- Output shaft of a toggle clamp: two links push its lever, and it turns the clamping arm by 90°.
- Datum: shaft axis z, with z = 0 in the lever's middle; the closed lever points along +y.
- Links bear on a 12 mm pin, 33 mm from the axis, one each side. They leave 7.8 mm between them for the lever.
- Bushes of 25 mm bore lie from z = ±6.4 to ±16.4. Thrust faces stand at z = ±3.9, with 25.6 mm bores.
- The arm, 20 mm thick, sits from z = −23 to −43 and carries 800 N·m at most. The links then push with 24.2 kN. The arm's 20 mm octagon socket is slit and pinched tight on the shaft by a cross screw; a cap and an M6 screw in the shaft's −z end hold it on.
- The +z end takes accessories on a 16 mm octagon with an M6 thread.
- An 8.01 mm stop pin stands at x = 22.5, y = 5. It may be met only when the arm is forced past closed.
- Free play at the arm is unwelcome.
- 1,500 a year.

Lever and shaft are one piece, since a joint between them would add play and have to carry 800 N·m within 7.8 mm. Turned from bar on its own axis, this would need an 87 mm round, nearly all of it chips. I have it investment-cast in 42CrMo4, then turned, milled, hardened to 50 HRC and ground.

The lever is 7.6 mm thick, 0.1 mm clear of each thrust face. Its 16 mm hub radius gives those faces something to bear on. Beside the hub the lever is at least 27 mm wide, and 24.2 kN × 17 mm bends it at under 450 MPa.

The arm's octagon is 19.96 mm across flats. Torsion there is about 540 MPa, by T/0.185d³ for an octagon, so this is the section to proof-test. Its root has a 1 mm radius; the free end's has 3 mm.

The lug's face lies 9.055 mm from the axis, leaving 0.05 mm to the stop pin when closed.

The part in OpenSCAD (millimetres):

```openscad
// Lever shaft.

$fn = 96;
eps = 0.01;

DRILL_POINT = 140;
LEAD_IN = 0.5;
TAP_DRILL = 5;
SHAFT_X = 31;
SHAFT_Y = 115;
CRANK = 33;
PIN_BORE = 12;
DOWEL_M6 = 8.01;
STOP_PIN = [SHAFT_X + 22.5, SHAFT_Y + 5];
JOURNAL_D = 25;
JOURNAL_END = 23;
JOURNAL_PLAY = 0.05;
JOURNAL_ROOT = 0.5;
FREE_OCTAGON = 16;
FREE_ROOT = 3;
SHAFT_END = 41.5;
ARM_OCTAGON = 20;
ARM_ROOT = 1;
OCTAGON_PLAY = 0.04;  // the arm's end carries the whole holding torque
END_THREAD = 6;
END_TAPPED = 12.5;
END_DRILLED = 16;
LEVER_T = 7.6;
HUB_R = 16;
EYE_R = 10.5;
LUG_REACH = 25;
LUG_H = 6;
LUG_GAP = 0.05;  // the lug clears its pin as the toggle locks, and only stops the arm's overtravel
LUG_FACE = STOP_PIN[1] - SHAFT_Y + DOWEL_M6 / 2 + LUG_GAP;
ARC_STEPS = 16;

radius = (JOURNAL_D - JOURNAL_PLAY) / 2;

// Outward normal's angle of the edge from a to b, counter-clockwise.
function facing(a, b) = atan2(b[1] - a[1], b[0] - a[0]) - 90;

// The points of a convex polygon of [x, y, radius] corners, counter-clockwise.
function outline(corners) = [
    for (i = [0 : len(corners) - 1])
        let (
            n = len(corners),
            c = corners[i],
            from = facing(corners[(i + n - 1) % n], c),
            turn = (facing(c, corners[(i + 1) % n]) - from + 360) % 360,
            mid = from + turn / 2,
            centre = [c[0], c[1]] - c[2] / cos(turn / 2) * [cos(mid), sin(mid)],
            steps = c[2] > 0 ? ARC_STEPS : 0
        )
        for (s = [0 : steps])
            let (a = from + turn * s / max(steps, 1))
            centre + c[2] * [cos(a), sin(a)]
];

// Half section of a stub: a root fillet on the face at z = foot, a lead-in at its end.
function stub(r, root, foot, end) = concat(
    [[0, 0], [r + root, 0]],
    [for (s = [0 : ARC_STEPS])
        let (a = 270 - 90 * s / ARC_STEPS)
        [r + root + root * cos(a), foot + root + root * sin(a)]],
    [[r, end - LEAD_IN], [r - LEAD_IN, end], [0, end]]
);

// A tapped or drilled hole down from z = 0, ending in the drill's point.
module blind_hole(thread, core, tapped, drilled) {
    rotate_extrude()
        polygon([
            [0, -drilled - core / 2 / tan(DRILL_POINT / 2)],
            [core / 2, -drilled],
            [core / 2, -tapped],
            [thread / 2, -tapped],
            [thread / 2, eps],
            [0, eps]
        ]);
}

// Hub, eye and stop lug; the closed lever points along y.
module lever_outline() {
    offset(r = -3) offset(delta = 3) {
        hull() {
            circle(HUB_R);
            translate([0, CRANK]) circle(EYE_R);
        }
        polygon(outline([
            [0, LUG_FACE, 0],
            [LUG_REACH, LUG_FACE, 1],
            [LUG_REACH - 3, LUG_FACE + LUG_H, 3],
            [0, CRANK - 3, 0]
        ]));
    }
}

// Half of the shaft, up from z = 0: journal and octagon.
module half_shaft(flats, root) {
    rotate_extrude()
        polygon(stub(radius, JOURNAL_ROOT, LEVER_T / 2, JOURNAL_END));
    rotate([0, 0, 22.5])
        rotate_extrude($fn = 8)
            scale([1 / cos(22.5), 1])
                polygon(stub(flats / 2, root, JOURNAL_END, SHAFT_END));
}

difference() {
    union() {
        linear_extrude(LEVER_T, center = true) lever_outline();
        half_shaft(FREE_OCTAGON, FREE_ROOT);
        mirror([0, 0, 1]) half_shaft(ARM_OCTAGON - OCTAGON_PLAY, ARM_ROOT);
    }

    // Pin bore
    translate([0, CRANK, 0]) {
        cylinder(h = LEVER_T + 2 * eps, r = PIN_BORE / 2, center = true);
        translate([0, 0, LEVER_T / 2 - LEAD_IN])
            cylinder(h = LEAD_IN + eps, r1 = PIN_BORE / 2, r2 = PIN_BORE / 2 + LEAD_IN + eps);
    }

    // End threads
    for (side = [0, 1])
        mirror([0, 0, side])
            translate([0, 0, SHAFT_END])
                blind_hole(END_THREAD, TAP_DRILL, END_TAPPED, END_DRILLED);
}
```
